- Job: the hoop of a toy pram's large wheel, between its wire spokes and its solid tyre.
- Datum: the wheel's axis and middle plane.
- Spokes: 20 stainless wires of 2 mm, evenly spaced, meeting the hoop at its middle plane. They come alternately from either side of the hub, 9.7 degrees off the plane. Each ends in a 3.6 mm head, formed from outside the hoop after lacing, and pulls inward with about 200 N.
- Tyre: rubber, tread radius 150 mm, 20 mm wide. Its foot is 10 mm wide, sits at radius 128 mm and needs holding on both sides over 5 mm of height. It is cemented.
- Wheel load: up to about 100 N.
- Used wet, stored damp, and in full view.
- 4,000 a year.

The tyre's foot wants a floor and two walls, and the spoke heads must be reached from outside, so the section is a channel open outward: 12 mm wide, 6 high and 1 thick, with its back at radius 127 mm. One section all round lets it be rolled from mild steel strip, butt-welded between two spokes and dressed flush. A pressed hoop would need a large tool.

Twenty spokes at 200 N squeeze the hoop with 20 · 200 / 2π = 640 N. Across a spoke hole 19.4 mm² of steel is left, so the stress is 33 MPa.

The holes are 2.6 mm and drilled straight in. A 2 mm wire leaning 9.7 degrees through a 1 mm wall needs 2.2 mm, so every hole can be alike, whichever side its spoke comes from. Chrome goes on last, over weld and holes.

CAD program (FreeCAD, mm):

```python
"""Large rim."""

import FreeCAD as App
import Part
from FreeCAD import Vector

LARGE_R, SMALL_R = 150, 130
SPOKES = {LARGE_R: 20, SMALL_R: 16}
SPOKE_HOLE = 2.6
RIM_W, RIM_H, RIM_T, RIM_IN = 12, 6, 1, 23  # RIM_IN: from the tread to the rim's back


def make_ring(outer, inner, width):
    base = Vector(0, 0, -width / 2)
    return Part.makeCylinder(outer, width, base).cut(Part.makeCylinder(inner, width, base))


def make_rim(radius):
    """A channel hoop, butt-welded between two spokes and dressed flush."""
    back = radius - RIM_IN
    hoop = make_ring(back + RIM_H, back, RIM_W)
    channel = make_ring(back + RIM_H + RIM_T, back + RIM_T, RIM_W - 2 * RIM_T)
    hole = Part.makeCylinder(
        SPOKE_HOLE / 2, 4 * RIM_T, Vector(back - 2 * RIM_T, 0, 0), Vector(1, 0, 0)
    )
    holes = [
        hole.rotated(Vector(0, 0, 0), Vector(0, 0, 1), i * 360 / SPOKES[radius])
        for i in range(SPOKES[radius])
    ]
    return hoop.cut(channel).cut(holes)


result = make_rim(LARGE_R)
Part.show(result)
```
